Three servomotors drive the wrist of a robot through a cast aluminium gear case. This part closes the case and carries the motors.

Datum: the main shaft's axis on the joint face, x left, y down.
- Case mouth: about 356 x 211 mm, eight M8 screws round it at (-46, 60), (40, 72), (72, -92), (-40, -108), (150, 68), (237, -30), (190, -77) and (-93, -62), two 8 mm pins standing 9 mm out, a round one at (-88, -85) and a diamond pin at (95, 74).
- Motors: 115 mm square flanges, Ø66 pilots, M8 on a 92 mm square, at (190.0, -30.6), (-45.8, -63.1) and (71.8, -30.5). Their pinions, up to Ø63, go in with them.
- Main shaft: its end bearing, 12 x 24 x 6.
- Idler pin: its Ø16 end at (121.4, -4.2), standing 7 mm out of the case.

Gear centres must hold, and oil must stay in with the arm in any pose. Provide filling and draining by M18 x 1.5 plugs. We build 1,500 a year.

Everything here lies in one plane, so a 15 mm plate of 6061-T6 does the job. The outline is laser-cut and the seats are bored on a mill, which holds the gear centres. Aluminium expands with the case, so the centres stay matched when warm.

The thickness comes from what is sunk into it. The bearing seat and the room behind it take 7.5 mm, and the idler pin's seat takes 8. The holes for the two locating pins go deepest, 10.5, which leaves 4.5. All of these stay blind, so no oil passes. The case screws sit in counterbores 9 deep, which leaves 6 mm under the heads; several of them lie beneath the motor flanges and have to be below the surface.

The Ø66 pilot bores run right through, so each pinion enters with its motor. A 2.1 mm chamfer at each mouth squeezes the motor's O-ring. The motor threads run right through, and a sealing thread locker keeps the oil in. Two plug holes, at (-22, 42) and (121, 46), serve for filling, venting and draining. The joint face is set with liquid sealant. The plate is painted, but the joint face, the seats and the threads stay bare.

CAD program (OpenSCAD, mm):

```openscad
// Motor plate.

$fn = 96;
eps = 0.01;

LEAD = 0.8;  // lead-in chamfer of seats
CORD_SEAT = 2.1;
CLEARANCE_8 = 9;

BEARING_6901 = [12, 24, 6];  // bore, outer diameter, width
PLUG_D = 18;

MOTOR_PILOT = 66;
MOTOR_BOLT_AT = 46;
MOTOR_BOLT = 8;

CASE_LONG_SCREWS = [[-46, 60], [40, 72], [72, -92], [-40, -108]];
WRIST_MODULE = 1.5;
PLATE_T = 15;

// numbers of teeth
A4_WHEEL_TEETH = 84;
A5_WHEEL_TEETH = 69;
A6_WHEEL_TEETH = 64;
IDLER_TEETH = 78;
A4_PINION_TEETH = 20;
A5_PINION_TEETH = 35;
A6_PINION_TEETH = 40;

function polar(r, angle, centre = [0, 0]) = centre + r * [cos(angle), sin(angle)];
function apart(count, other) = WRIST_MODULE * (count + other) / 2;

IDLER_SPOT = polar(apart(A4_WHEEL_TEETH, IDLER_TEETH), -2);
MOTOR_SPOTS = [
    polar(apart(IDLER_TEETH, A4_PINION_TEETH), -21, IDLER_SPOT),
    polar(apart(A5_WHEEL_TEETH, A5_PINION_TEETH), -126),
    polar(apart(A6_WHEEL_TEETH, A6_PINION_TEETH), -23)
];
CASE_OUTLINE = [
    [-106, -123], [14, -123], [130, -104], [250, -90], [250, 30],
    [168, 82], [-56, 88], [-75, 45], [-106, 0]
];
CASE_CORNER_R = 10;
CASE_SHORT_SCREWS = [[150, 68], [237, -30], [190, -77], [-93, -62]];
PLATE_DOWELS = [[-88, -85], [95, 74]];  // they locate the motor plate, which carries the far end of the idler's pin
PIN_TIP = 7;
PLATE_PLUGS = [[-22, 42], [121, 46]];  // filler and vent with the arm pointing down, drains with it up
PLATE_SCREWS = concat(CASE_LONG_SCREWS, CASE_SHORT_SCREWS);

// A round cutter that goes down from its mouth at z = 0, with an optional lead-in chamfer.
module bore(d, depth, lead = 0) {
    translate([0, 0, -depth])
        cylinder(h = depth + eps, d = d);
    if (lead > 0)
        translate([0, 0, -lead])
            cylinder(h = lead + eps, r1 = d / 2, r2 = d / 2 + lead + eps);
}

module at_spots(spots) {
    for (spot = spots)
        translate(spot) children();
}

module blank() {
    linear_extrude(PLATE_T)
        offset(r = -CASE_CORNER_R)
            offset(r = 2 * CASE_CORNER_R)
                offset(delta = -CASE_CORNER_R)
                    polygon(CASE_OUTLINE);
}

module outer_cuts() {
    translate([0, 0, PLATE_T]) {
        // screws and their counterbores
        at_spots(PLATE_SCREWS) {
            bore(CLEARANCE_8, PLATE_T + eps);
            bore(14, 9);
        }

        // pilots and bolts of the motors
        at_spots(MOTOR_SPOTS) {
            bore(MOTOR_PILOT, PLATE_T + 0.5, CORD_SEAT);
            for (u = [-1, 1], v = [-1, 1])
                translate([u * MOTOR_BOLT_AT, v * MOTOR_BOLT_AT])
                    bore(MOTOR_BOLT, PLATE_T + 3);
        }

        // oil plugs
        at_spots(PLATE_PLUGS)
            bore(PLUG_D, PLATE_T + 3);
    }
}

module inner_cuts() {
    mirror([0, 0, 1]) {
        // seat of the A6 bearing
        bore(BEARING_6901[1], BEARING_6901[2]);

        // room of the shaft's end
        translate([0, 0, -BEARING_6901[2]])
            bore(20, 1.5);

        // seat of the idler's pin
        translate(IDLER_SPOT)
            bore(16, PIN_TIP + 1, LEAD);

        // dowels
        at_spots(PLATE_DOWELS)
            bore(8, 10.5);
    }
}

difference() {
    blank();
    outer_cuts();
    inner_cuts();
}
```
